Between a cam lever and the ear of a tube clamp, something must spread the cam's pressure and give it a smooth seat that cannot turn out of line. Taking the ear's outer face and the axis of the 6 mm stud through it as datum, the ear is 13 mm wide with parallel sides, and the cam is a cast lobe of 9 mm radius, narrowing by 2 degrees from its middle towards both ends, whose centre stands 12 mm above the face when shut, with its axis square to the ear's length. The cam slides through about 170 degrees under at least 300 N, outdoors and often dirty, and 60,000 pieces are needed a year.

The cam's lowest point is 12 - 9 = 3 mm above the ear, so that is the thickness under the seat. The seat is a trough of 10.5 mm radius. It is a little wider than the 9 mm lobe, which therefore centres itself and does not jam on the trough's edges.

I mould the piece in PA6-GF30. It slides against a cast lever without rusting and spares the coating on the ear.

The body is 17 mm across, wider than the ear. Two lips, 2 mm deep and 13.3 mm apart, reach down over the ear's parallel sides and keep the trough in line with the cam. The 6.6 mm hole gives the stud room to tilt slightly as the lever swings. The mould parts at the face that lies on the ear.

CAD program (CadQuery, mm):

```python
"""Saddle. The cam's seat; two lips straddle the ear and keep it from turning."""

import math

import cadquery as cq

CAST_DRAFT = 2  # of the cast lobe, which the seat follows
PLAY = 0.3  # between sliding pieces
STUD_HOLE = 6.6
EAR_D = 13
SADDLE_D, SADDLE_T, SADDLE_SEAT_R, SADDLE_LIP = 17, 3, 10.5, 2

# Round body, narrowing by 1 degree towards the top
height = SADDLE_T + 2.2
top_r = SADDLE_D / 2 - height * math.tan(math.radians(1))
body = (
    cq.Workplane("XZ")
    .polyline([(0, 0), (SADDLE_D / 2, 0), (top_r, height), (0, height)])
    .close()
    .revolve(360, (0, 0), (0, 1))
)

# Lips on either side of the ear
lips = (
    cq.Workplane("XY")
    .circle(SADDLE_D / 2)
    .extrude(-SADDLE_LIP)
    .cut(cq.Workplane("XY").box(2 * SADDLE_D, EAR_D + PLAY, 3 * SADDLE_LIP))
)

# Seat for the cam, narrowing from the middle towards both ends
seat_z = SADDLE_T + SADDLE_SEAT_R
end_r = SADDLE_SEAT_R - SADDLE_D * math.tan(math.radians(CAST_DRAFT))
seat = (
    cq.Workplane("YZ")
    .polyline(
        [
            (-SADDLE_D, seat_z),
            (-SADDLE_D, seat_z + end_r),
            (0, seat_z + SADDLE_SEAT_R),
            (SADDLE_D, seat_z + end_r),
            (SADDLE_D, seat_z),
        ]
    )
    .close()
    .revolve(360, (0, seat_z), (1, seat_z))
)

stud_hole = cq.Workplane("XY").circle(STUD_HOLE / 2).extrude(SADDLE_D, both=True)

result = body.union(lips).cut(seat).cut(stud_hole)
```
